A flat seal is needed under the encoder cover of a servo motor, 5,000 a year. It keeps out dust and oily coolant mist, at up to about 110 °C. The cover has a recess 0.8 mm deep, 93.2 mm across its flats and 117.4 mm across its 45° bevels, with the eight corners between them rounded to 6 mm, and a metal land outside it that closes on the opposite rim. The rim's opening is 88.4 mm across its flats and 106 mm across its bevels. Four M4 screws pass through on a 106 mm circle on the diagonals, and two 3 mm pins at 42.8 mm above and below the centre. The seal is laid on the rim by hand before the cover goes on, and must stay put.

Heat and oil together call for fluororubber. The outline is flat, so it is cut from 1 mm sheet on a steel-rule die, which costs little to make.

Closed to 0.8 mm, the sheet is squeezed by 20%. The outline is drawn 0.3 mm inside the recess all round, so that a seal cut 0.25 mm too big all round still lies flat in it. An inset of 0.1 mm is too little to keep the edge out from under the metal land: the seal's play on the pins, in 3.2 mm holes, uses up the 0.1 mm, and a die-cut rubber edge can stray by some 0.25 mm more.

Along the flats the strip is only 2.1 mm wide, since it can't reach into the opening. It widens to 5.4 mm radius round each screw and 4.7 mm round each pin, so the seal runs unbroken past the holes. Pins can hold the limp strip only at the top and bottom; on the rim its sides would lie loose and could get caught under the land. So the seal goes into the cover's recess, not onto the rim, with a small dot of contact adhesive at each corner and in the middle of each side, clear of the holes. The dots need to hold only until the cover is screwed down. The brief has the seal laid on the rim, so the assembly planner is asked to move that step to the cover.

The recess now places the seal, and the pins and screws must not push it about. It can lie 0.3 mm off centre in the recess, and the cover's play on the pins adds 0.1 mm, 0.4 mm in all. The pin holes are therefore 4 mm and the screw holes 5 mm, 0.5 mm clear all round; a 4.5 mm screw hole is only 0.25 mm clear, and a turning screw could catch the rubber. A seal cut 0.25 mm too small all round could lie 0.55 mm off centre, 0.65 mm in all, so each seal is laid with the cover's holes in full view through its own; the pins and screws, which stay within the cover's holes, then clear it. The seal is narrowest outside each pin hole, at 1.5 mm.

The part in CadQuery (millimetres):

```python
"""Cover gasket."""

from math import cos, radians, sin, sqrt, tan
import cadquery as cq

FRAME, BEVEL = 96, 11
SEAM = 0.4  # chamfer at each joint
SHIELD_WALL = 3.8
COVER_SCREW_CIRCLE = 106
COVER_BOSS_R = 5.4
COVER_DOWEL_Y, DOWEL_BOSS_R = 42.8, 3.4
COVER_GASKET_T, COVER_GASKET_PLAY = 1, 0.3  # held in the cover's recess by dots of contact adhesive; fits it also when cut 0.25 too big
GASKET_PIN_HOLE_D, GASKET_SCREW_HOLE_D = 4, 5  # clear of the pins and screws, since the recess places the gasket
COVER_LAND = 1
COVER_STEP_R = 6


def polar(r, angle):
    return r * cos(radians(angle)), r * sin(radians(angle))


def circle_of(d, count, start):
    return [polar(d / 2, start + 360 * k / count) for k in range(count)]


COVER_SCREWS = circle_of(COVER_SCREW_CIRCLE, 4, 45)
COVER_DOWELS = circle_of(2 * COVER_DOWEL_Y, 2, 90)


def outline_points(inset=0):
    """The body's square with its bevels, so far inside the full size."""
    a = FRAME / 2 - inset
    b = FRAME / 2 - BEVEL - inset * tan(radians(22.5))
    return [(a, -b), (a, b), (b, a), (-b, a), (-a, b), (-a, -b), (-b, -a), (b, -a)]


def room_points(wall, inset=0):
    """The inside of the rear shield or the cover: its corners are filled out to the cover's screws."""
    a = FRAME / 2 - wall - inset
    b = (COVER_SCREW_CIRCLE / 2 - inset) * sqrt(2) - a
    return [(a, -b), (a, b), (b, a), (-b, a), (-a, b), (-a, -b), (-b, -a), (b, -a)]


# the room inside the gasket, less the bosses that reach into it
opening = (
    cq.Workplane("XY")
    .polyline(room_points(SHIELD_WALL)).close()
    .extrude(COVER_GASKET_T)
    .cut(cq.Workplane("XY").pushPoints(COVER_SCREWS).circle(COVER_BOSS_R).extrude(COVER_GASKET_T))
    .cut(cq.Workplane("XY").pushPoints(COVER_DOWELS).circle(DOWEL_BOSS_R + 1.3).extrude(COVER_GASKET_T))
)

gasket = (
    cq.Workplane("XY")
    .polyline(outline_points(SEAM + COVER_LAND + COVER_GASKET_PLAY)).close()
    .extrude(COVER_GASKET_T)
    .edges("|Z").fillet(COVER_STEP_R)
    .cut(opening)
    .cut(cq.Workplane("XY").pushPoints(COVER_SCREWS).circle(GASKET_SCREW_HOLE_D / 2).extrude(COVER_GASKET_T))
    .cut(cq.Workplane("XY").pushPoints(COVER_DOWELS).circle(GASKET_PIN_HOLE_D / 2).extrude(COVER_GASKET_T))
)

result = gasket
```
